Design the spindle that carries a light robot arm at its shoulder and turns it with up to 6.4 N m, while the arm tilts it with 13 N m. Measure from the face that meets the arm's plastic clamp. The clamp has a 14.3 mm recess 2.5 mm deep, four M4 screws reaching 7 mm in on a 24 mm circle, and two 4 mm dowels on the same circle, midway between screws. Two 6902 bearings (15 by 28 by 7 mm, inner rings 19.2 mm outside) with a 5 mm spacer between them fill 21 to 40 mm, and a DIN 471 circlip closes them. Their fixed housing begins at 19 mm, with a 25 mm opening up to the first bearing, and the gearhead's fixed boss ends the room at 43.5 mm. The gearhead's 8 mm shaft comes in from the far end as far as 14 mm, with a 3 mm key from 16 to 32 mm, 5.2 mm high from the axis; it must carry none of the tilt. Two fixed 5 mm pins at 21 mm radius end the swing, reaching in to 11 mm. They meet a 5 mm pin in the spindle, 67.5 degrees clockwise from the dowels' line, seen from the gearhead. Two a year.

The tilt belongs in the two bearings: their centres are 12 mm apart, so 13 N m loads each with 1.1 kN of the 2.2 it can take. To keep the tilt off the gearhead, the bore is 8.1 mm on an 8 mm shaft, and only the key drives.

I turn spindle and bore in one set-up from aluminium, so that they run true. The seat is 15.007 mm for a light press, and a 19 mm collar backs the inner ring without touching the outer one. The keyway is broached right through and leaves 1.8 mm of wall under the bearings.

The flange is 34 mm across. That gives 3 mm of metal outside the M4 threads and passes the fixed pins with 1.5 mm to spare. The stop pin's hole lies 13.5 mm from the clamp, beyond the floors of the threads. A 14 mm pilot leads the clamp on, and pressed dowels locate it and carry the torque: 6.4 / 0.024 = 267 N each.

The part in FreeCAD (millimetres):

```python
"""Hub. The shoulder's spindle. It runs in two bearings of its own, 12 apart, which take the 13 N m of tendon, weight and side push with 1.1 kN of their 2.2;
the gearhead gives it only torque. z = 0 meets the clamp."""

import FreeCAD as App
import Part
from FreeCAD import Vector

SHOULDER_LIMITS = (-75, 30)  # from the horizontal
HUB_D, HUB_L = 34, 18
HUB_PILOT, HUB_PILOT_L = 14, 2
HUB_PCD, HUB_THREAD = 24, 8.5
HUB_DOWEL, HUB_DOWEL_DEEP = 4, 6  # two carry the torque into the clamp
MAIN_W = 7
SPINDLE_D, COLLAR_D = 15.007, 19  # k5
SPACER_L = 5
CLIP_GROOVE = 14.3
CLIP_SLOT = 1.1
CLIP_EDGE = 1.4
HOUSING_GAP = 1
LIP_T = 2
BEARINGS_L = 2 * MAIN_W + SPACER_L
SPINDLE_AT = HUB_L + HOUSING_GAP + LIP_T  # from the clamp
SPINDLE_END = SPINDLE_AT + BEARINGS_L + CLIP_SLOT + CLIP_EDGE
STOP_PIN, STOP_PIN_DEEP, STOP_PIN_Z = 5, 8, 13.5  # one in the hub, between two in the housing
STOP_PIN_ANGLE = -90 - sum(SHOULDER_LIMITS) / 2
PRESS = 0.02  # the holes for dowels and stop pin are reamed so much smaller
KEY_W = 3
DRIVEN_BORE, KEYWAY_TOP = 8.1, 5.5  # the hub floats on the gearhead's shaft; the arm's weight keeps the key on one flank
Z = Vector(0, 0, 1)
STOP_PIN_SEAT = App.Placement(Vector(), App.Rotation(Z, STOP_PIN_ANGLE)) * App.Placement(
    Vector(HUB_D / 2, 0, STOP_PIN_Z), App.Rotation(Vector(0, 1, 0), 90)
)  # on the hub's rim; z points out


def keyed_bore(length, keyway):
    """The room for a gearhead's shaft and its key."""
    bore = Part.makeCylinder(DRIVEN_BORE / 2, length)
    key = Part.makeBox(KEYWAY_TOP, KEY_W, keyway, Vector(0, -KEY_W / 2, 0))
    return bore.fuse(key).removeSplitter()


hub = Part.makeCylinder(HUB_D / 2, HUB_L).multiFuse([
    Part.makeCylinder(HUB_PILOT / 2, HUB_PILOT_L, Vector(0, 0, -HUB_PILOT_L)),
    Part.makeCylinder(COLLAR_D / 2, SPINDLE_AT),
    Part.makeCylinder(SPINDLE_D / 2, SPINDLE_END),
]).removeSplitter()
rims = [e for e in hub.Edges if isinstance(e.Curve, Part.Circle)]
hub = hub.makeChamfer(0.5, [
    e for e in rims
    if abs(e.CenterOfMass.z + HUB_PILOT_L) < 0.01 or abs(e.Curve.Radius - HUB_D / 2) < 0.01
])
hub = hub.makeChamfer(0.3, [e for e in hub.Edges if abs(e.CenterOfMass.z - SPINDLE_END) < 0.01])

groove_at = Vector(0, 0, SPINDLE_AT + BEARINGS_L)
groove = Part.makeCylinder(SPINDLE_D, CLIP_SLOT, groove_at)
hub = hub.cut(groove.cut(Part.makeCylinder(CLIP_GROOVE / 2, CLIP_SLOT, groove_at)))

room = keyed_bore(SPINDLE_END + HUB_PILOT_L, SPINDLE_END + HUB_PILOT_L)
hub = hub.cut(room.translated(Vector(0, 0, -HUB_PILOT_L)))
hub = hub.cut(Part.makeCone(DRIVEN_BORE / 2, DRIVEN_BORE / 2 + 0.5, 0.5, Vector(0, 0, SPINDLE_END - 0.5)))

for angle in (45, 135, 225, 315):
    thread = Part.makeCylinder(2, HUB_THREAD, Vector(HUB_PCD / 2, 0, 0))  # M4
    hub = hub.cut(thread.rotated(Vector(), Z, angle))
for x in (HUB_PCD / 2, -HUB_PCD / 2):
    hub = hub.cut(Part.makeCylinder((HUB_DOWEL - PRESS) / 2, HUB_DOWEL_DEEP, Vector(x, 0, 0)))
stop_pin = Part.makeCylinder((STOP_PIN - PRESS) / 2, STOP_PIN_DEEP, Vector(0, 0, -STOP_PIN_DEEP))
hub = hub.cut(stop_pin.transformed(STOP_PIN_SEAT.toMatrix()))

result = hub.removeSplitter()
Part.show(result)
```
